- Closes the front of a welded column that carries a free-turning spindle, and keeps its two side walls square.
- Datum: the spindle's axis.
- The side walls are 12 mm plate, their inner faces 376 mm apart and centred on the axis.
- The column's foot lies 862 mm below the axis, the underside of a loose lid 180 mm above it.
- A hub flange 300 mm in diameter turns partly inside this wall. It can shift sideways by 0.5 mm.
- For service, a bearing unit with a 296 mm flange must come out forward through the wall.
- The side walls carry the 22 kN load.
- It can't be machined after welding. Spatter and dust outside.
- 30 a year.

This is a laser-cut plate of mild steel, 376 × 1,042 mm. It fits between the side walls and reaches from the foot to the lid, so both long edges can be welded to the sides and the lower edge to the foot. Its 12 mm thickness matches the side walls.

One round opening of 312 mm serves both needs. It leaves 6 mm around the turning 300 mm flange, far more than its 0.5 mm of sideways movement and enough for the weld's pull, since nothing can be bored afterwards. The 296 mm bearing unit passes with 8 mm all round. A strip 24 mm high remains above the opening and 32 mm on each side, which is acceptable because the 22 kN goes down the side walls. There are no screw holes, so the plate is finished when it leaves the laser.

The part in CadQuery (millimetres):

```python
"""Tail front wall."""

import cadquery as cq

AXIS_Z = 1040
WALL = 12
PAD_Z = 30
PAD_T = 20
RAIL_H = 100
RAIL_Z = PAD_Z + PAD_T
RAIL_TOP = RAIL_Z + RAIL_H
TAIL_W = 400
TAIL_TOP = 1230
TAIL_LID_T = 10
TAIL_FOOT_T = 20
SHOE_LIP = 6
SHOE_SHIM_T = 2
FOOT_Z = RAIL_TOP + SHOE_LIP + SHOE_SHIM_T
TAIL_Z = FOOT_Z + TAIL_FOOT_T
TAIL_WALL_TOP, TAIL_INSIDE = TAIL_TOP - TAIL_LID_T, TAIL_W - 2 * WALL
TAIL_HUB_OPENING = 312

result = (
    cq.Workplane("XY")
    .center(0, (TAIL_Z + TAIL_WALL_TOP) / 2 - AXIS_Z)
    .rect(TAIL_INSIDE, TAIL_WALL_TOP - TAIL_Z)
    .extrude(WALL)
    .cut(cq.Workplane("XY").circle(TAIL_HUB_OPENING / 2).extrude(WALL))
)
```
